A robot hand's thumb swings on this bracket. Datum: the palm frame's flat seat, directly below the swing axis; x runs along the axis from a fence on the frame, mm. The axis lies 14 above the seat. The thumb's hub occupies x 3.85 to 15.75 and has a flat back 3 from the axis, 11 wide up to x 8.35 and 6 wide beyond. It turns 75°, from pointing straight up off the seat to 15° short of sideways, and must stop dead at both ends. A 3 mm shaft carries it in two bushes, 5 mm outside, one beyond each end of the hub. A servo fork, 6 wide, at x 12 sweeps to 3.5 above the seat. M2 screws come up through the frame at x 1.8, 3 to either side of the axis, and at x 17.8, 5.2 to the palm's middle. A second fence stands 5 to the outer side. A lean on the thumb puts about 600 N across each bush. Dry; 1,000 a year.

Two lugs carry the bushes, one at each end of the hub. They are 3.6 mm thick, with 2.5 mm of metal round each 5 mm seat, and 12.2 mm wide at the root. There 600 N at 14 mm bends a lug to 600 x 14 / 89 = 94 MPa, modest for 7075. Both seats are bored in one line.

Between the lugs, beside the first, stands a saddle that stops the swing. The hub's flat back lands on its top when the thumb points up, and on its flank, cut at 15 degrees, when the thumb is out. So the stops need no extra parts. The rest of the gap is cut down to a 2.5 mm floor, which the fork clears by 1 mm.

The M2 threads go 6 mm up into the solid feet of the lugs. It is milled from one block, with a tilted set-up for the flank.

CAD program (CadQuery, mm):

```python
"""Thumb bracket, in the hand's axes: y points up off the seat, z to the outer side.

The first fence is at x = 50, the seat at y = 4 and the swing axis at y = 18, z = 22.5.
"""

import cadquery as cq

LEAD_IN = 0.3
WINDOW_Z = (15, 32)
FRAME_FACE = 4
CUTTER_R = 3.1
SWING_AXIS = (18, 22.5)
SWING_OUT = 15
LUGS, LUG_T, LUG_R, HUB = (50, 66), 3.6, 5, 3
SADDLE_END, SADDLE_ROOM = 58.4, 9  # the thumb's hub meets this saddle at both ends of the swing
BEARING_SEAT = 5
BRACKET_FLOOR = 2.5
BRACKET_THREAD = 6
THUMB_BRACKET_SCREWS = [(51.8, 19.5), (51.8, 25.5), (67.8, 17.3)]

y, z = SWING_AXIS
length, toe = LUGS[1] + LUG_T - LUGS[0], WINDOW_Z[0] + 0.3
inner = LUGS[0] + LUG_T

bracket = (
    cq.Workplane("YZ", origin=(LUGS[0], 0, 0))
    .moveTo(FRAME_FACE, toe)
    .lineTo(11, toe)
    .lineTo(y, z - LUG_R)
    .threePointArc((y + LUG_R, z), (y, z + LUG_R))
    .lineTo(FRAME_FACE, z + LUG_R)
    .close()
    .extrude(length)
)

# the saddle's top stops the thumb across the palm
gap = (
    cq.Workplane("XY", origin=(0, 0, 10))
    .polyline([
        (inner, 30),
        (inner, y - HUB),
        (SADDLE_END, y - HUB),
        (SADDLE_END, FRAME_FACE + BRACKET_FLOOR),
        (LUGS[1], FRAME_FACE + BRACKET_FLOOR),
        (LUGS[1], 30),
    ])
    .close()
    .extrude(20)
)

# and its flank stops it swung out
flank = (
    cq.Workplane(cq.Plane(cq.Location((0, y, z), (-SWING_OUT, 0, 0))))
    .workplane(offset=-HUB)
    .moveTo(inner + CUTTER_R, -SADDLE_ROOM)
    .lineTo(LUGS[1] - 1, -SADDLE_ROOM)
    .lineTo(LUGS[1] - 1, 5)
    .lineTo(inner, 5)
    .lineTo(inner, -SADDLE_ROOM + CUTTER_R)
    .tangentArcPoint((CUTTER_R, -CUTTER_R))
    .close()
    .extrude(15)
)

seats = cq.Workplane("YZ", origin=(LUGS[0], y, z)).circle(BEARING_SEAT / 2).extrude(length)

screws = (
    cq.Workplane("XZ", origin=(0, FRAME_FACE, 0))
    .pushPoints(THUMB_BRACKET_SCREWS)
    .circle(1)
    .extrude(-BRACKET_THREAD)
)

result = (
    bracket.cut(gap)
    .cut(flank)
    .cut(seats)
    .faces("<X or >X")
    .edges(cq.selectors.RadiusNthSelector(0))
    .chamfer(LEAD_IN)
    .cut(screws)
)
```
